Where the leads of a folding drone arm leave its tube at the hub, something must hold them, because folding draws 41 mm of lead from a coil inside the tube and that pull must not reach the plugs on the power board. The tube has a 28 mm bore and a 30 mm outside; around its axis lie two power leads of 4 mm and one signal lead of 2.4 mm, each 6 mm from the axis and 120° apart, with their plugs already fitted. The place is damp with spray mist and shaken in flight, and 1,800 are needed each year.

The leads arrive with their plugs on, so they cannot be threaded through closed holes. Each hole therefore has a 1.2 mm slit out to the rim, and the lead is laid in from the side.

The grip comes from the tube. The bush is 29 mm wide and goes into a 28 mm bore, which closes the slits and squeezes the rubber onto the leads. The holes match the leads at 4, 4 and 2.4 mm, so any squeeze becomes grip. No clip or screw is needed.

A flange 29.8 mm wide and 1.5 mm thick stops the bush at the tube's end and stays within the tube's outside. The other 6.5 mm sits in the bore, with a tapered end to start it.

EPDM stands weather and damp and stays elastic. It is pressed in a simple mould that parts at the flange's outer face. The cores for holes and slits run straight along the pull.

CAD program (OpenSCAD, mm):

```openscad
// Cable bush. The leads are laid in through its slits; the tube's mouth squeezes it on them, so that folding does not pull at the board's plugs.

$fn = 96;
eps = 0.01;

lead_in = 0.5;
tube_d = 30;
tube_wall = 1;
bung_flange = 1.5;  // stops against the tube's end at the hub
bung_t = 8;
bung_squeeze = 1;
arm_leads = [[4, -30], [4, 210], [2.4, 90]];  // plus, minus and throttle: diameter, and angle round the arm's axis
bush_hole_r = 6;
bush_slit = 1.2;

// A rubber plug for an arm's tube, with its flange on top.
module bung_body() {
    body = tube_d / 2 - tube_wall + bung_squeeze / 2;
    flange = tube_d / 2 - 0.1;
    rotate_extrude()
        polygon([
            [0, 0],
            [body - 3 * lead_in, 0],
            [body, 3 * lead_in],
            [body, bung_t - bung_flange],
            [flange, bung_t - bung_flange],
            [flange, bung_t],
            [0, bung_t]
        ]);
}

difference() {
    bung_body();
    translate([0, 0, -eps])
        linear_extrude(bung_t + 2 * eps)
            for (lead = arm_leads)
                rotate(90 - lead[1])
                    translate([bush_hole_r, 0]) {
                        circle(d = lead[0]);
                        translate([0, -bush_slit / 2])
                            square([tube_d / 2, bush_slit]);
                    }
}
```
